Two upright plates join a stacker's fork carriage to the rollers that run in its mast, and this is one of them. With the forks down, the hubs of three rollers, with 35 mm spigots, sit on one upright line 70, 322 and 500 mm above the floor. The carriage plate's near face is 101 mm behind that line, and reaches from 87 to 520 mm above the floor. At the bottom of the lift the part comes to rest on a mast tie, 55 to 61 behind the line, whose top is 138 high. At the top it must stop against the mast's head tie, which then lies at the level that is 352 now; an opening there, 26 mm wide at its narrowest and starting 35 mm before the line, lets the upper part through. Fixed mast ties stand 58 mm before the line. Near full lift the upper rollers run free and the lower two take 20 kN each, fore and aft, 21 mm out from the part's outer face. Yearly need: 600.

One flat plate can hold all three hubs in line and form both stops. I laser-cut it from 20 mm S355 and weld its rear edge to the carriage plate. The hub holes are 35.2 mm, so the spigots drop in before they are welded.

The lower end hangs in front of the bottom tie, and a notch behind it rests on the tie at 138. Radii of 8 and 30 mm ease the notch's two inner corners. With the top rollers free, the lowest one bends this end by 20 kN × 68 mm = 1.36 kN m. It is 89 mm wide, which gives 51 MPa. The roller bears 31 mm beside the plate's middle, so it also twists this end by 20 kN × 31 mm = 0.62 kN m, which adds 61 MPa of shear. S355 of this thickness yields at 345 MPa, or about 200 in shear, so the end holds.

The front edge lies 44 mm before the roller line, 14 clear of the fixed ties. At a height of 352 it steps back to 33, so the upper part passes the head tie's opening and the 11 mm shoulder stops the carriage under the tie.

The model, in CadQuery:

```python
"""Carriage cheek. y runs to the rear, with the roller line at 299; z is the height above the floor with the forks down."""

import cadquery as cq

WELD_GAP = 0.2
RAIL_W = 110
INNER_Y = 299
INNER_Z = (45, 1812)
STROKE = 1460
HUB_SPIGOT = 35
FORK_ROLLERS = (70, 322, 500)
FOOT_TIE_T = 6
FOOT_TIE = (96, 138)
FORK_TOP = 87
CARRIAGE_Y = (400, 425)
CARRIAGE_TOP = 520
CHEEK_X, CHEEK_FRONT, CHEEK_NOTCH_R = (158, 178), (255, 266), 30


def span(pair):
    return pair[1] - pair[0]


INNER_REAR = INNER_Y + RAIL_W / 2


def make_carriage_cheek():
    (front, upper), rear, shoulder = CHEEK_FRONT, CARRIAGE_Y[0], INNER_Z[1] - STROKE
    low, top, rest, notch = FORK_ROLLERS[0] - 32, FORK_ROLLERS[2] + 32, FOOT_TIE[1], INNER_REAR + FOOT_TIE_T + CHEEK_NOTCH_R
    # its notch comes to rest on the inner mast's foot tie, its shoulder under the head tie
    points = [(front, low, 20), (INNER_REAR - 10, low, 20), (INNER_REAR - 10, rest, 8), (notch, rest, CHEEK_NOTCH_R), (notch, FORK_TOP + 3), (rear, FORK_TOP + 3),
              (rear, CARRIAGE_TOP - 10), (INNER_REAR - 20, top, 20), (upper, top, 20), (upper, shoulder, 1.5), (front, shoulder)]
    cheek = (
        cq.Workplane("YZ")
        .polyline([p[:2] for p in points])
        .close()
        .pushPoints([(INNER_Y, z) for z in FORK_ROLLERS])
        .circle((HUB_SPIGOT + WELD_GAP) / 2)
        .extrude(span(CHEEK_X) / 2, both=True)
    )
    for y, z, radius in (p for p in points if len(p) > 2):
        cheek = cheek.edges(cq.selectors.NearestToPointSelector((0, y, z))).fillet(radius)
    return cheek


result = make_carriage_cheek()
```
